- Holds a radar dish square to a deck, and lets it be taken off to reach the electronics.
- Datum: the deck's top face. The deck is 2 mm thick and lies on a 1.6 mm ramp; a 13.2 mm hole goes through both. In the deck, the hole has a small peak on its downhill side.
- The dish ends in a pin 10 mm across and 11 long under a 12 mm shoulder. The shoulder sits 19.4 mm above the datum.
- The pin has a dimple, 3.4 mm across and 0.8 deep, 6 mm below the shoulder. It must face 45 degrees to the left of downhill.
- Worst load: 20 N along the pin's axis, 56 mm off it, so 1.1 N·m.
- Indoors; 200 a year; hand tools.

The shoulder's height and the pin fix the core: a post 18.5 mm across and 19.4 high with a 10.2 mm bore. The broad base, glued to the deck, takes the 1.1 N·m. A 13 mm spigot, 3.6 mm long, passes deck and ramp and pins them together. It copies the hole's peak, so the post can only go in facing the right way.

For a dish that comes off, a set screw in the dimple beats glue. Printed threads would strip, so an M3 nut drops into a slot from the mouth. At 0.1 N·m the screw pushes with about 0.1 / (0.2 x 0.003) = 170 N, and the nut spreads that over some 17 mm², or 10 MPa. The round post is too thin there, so a boss 9.7 mm wide puts 2.8 mm of wall behind the nut.

It is printed solid in PETG, mouth down and spigot up.

The model, in CadQuery:

```python
"""Dish socket. Stands on the deck, its set screw along +y; its spigot pins the deck to the ramp."""

import math
import cadquery as cq

LEAD_IN = 0.4
PUSH, SLIDE = 0.1, 0.2  # printed clearance a side
SET_SCREW_D = 3
NUT_FLATS = 5.5
NUT_H = 2.4
RAMP_T = 1.6
DECK_T = 2
SOCKET_D = 18.5
SOCKET_H = 19.4
SPIGOT_D = 13
STEM_PIN_D = 10
STEM_SCREW_ANGLE = 45
STEM_SCREW_DOWN = 6
STEM_NUT_OUT, NUT_WALL, NUT_BOSS_W = 8.6, 2.8, 9.7  # the nut's outer face from the axis, the wall that it bears on, and that wall's width


def polar(radius, degrees):
    return radius * math.cos(math.radians(degrees)), radius * math.sin(math.radians(degrees))


def lying_hole(diameter):
    """A hole with a gable on its +x side, which prints without support."""
    r = diameter / 2
    gable = [polar(r, -45), (1.1 * r, -0.31 * r), (1.1 * r, 0.31 * r), polar(r, 45), polar(r, -45)]
    return cq.Sketch().circle(r).polygon(gable).clean()


def nut_slot(out, down):
    """A set screw's nut drops in from z = 0 until its middle lies so far down; it bears on the wall at y = out."""
    width, depth = NUT_H + 2 * PUSH, down + 3.4
    return (
        cq.Workplane("XY")
        .box(NUT_FLATS + 2 * PUSH, width, depth, centered=(True, False, False))
        .translate((0, out - width, -depth))
    )


bore, end = STEM_PIN_D / 2 + PUSH, -DECK_T - RAMP_T
body = cq.Workplane("XY").circle(SOCKET_D / 2).extrude(SOCKET_H).faces(">Z").edges().chamfer(LEAD_IN)
spigot = cq.Workplane("XY").circle(SPIGOT_D / 2).extrude(end).faces("<Z").edges().chamfer(LEAD_IN)
key = (  # the gable of the deck's hole clocks it
    cq.Workplane("XY")
    .transformed(rotate=(0, 0, 90 - STEM_SCREW_ANGLE))
    .placeSketch(lying_hole(SPIGOT_D))
    .extrude(SLIDE - DECK_T)
)

# A set screw keeps the dish, which comes off to reach the controller once its lead is unplugged; the nut bears on a boss
boss = (
    cq.Workplane("XY", origin=(0, 0, SOCKET_H - 2 * STEM_SCREW_DOWN))
    .box(NUT_BOSS_W, STEM_NUT_OUT + NUT_WALL, 2 * STEM_SCREW_DOWN, centered=(True, False, False))
)
stem_screw = (  # from the axis outward
    cq.Workplane("XZ", origin=(0, 0, SOCKET_H - STEM_SCREW_DOWN))
    .circle(SET_SCREW_D / 2 + SLIDE)
    .extrude(-SOCKET_D)
)

result = (
    body.union(spigot)
    .union(key)
    .union(boss)
    .faces(">Z")
    .workplane(origin=(0, 0, SOCKET_H))
    .cskHole(2 * bore, 2 * (bore + 0.3), 90)
    .cut(nut_slot(STEM_NUT_OUT, STEM_SCREW_DOWN).translate((0, 0, SOCKET_H)))
    .cut(stem_screw)
)
```
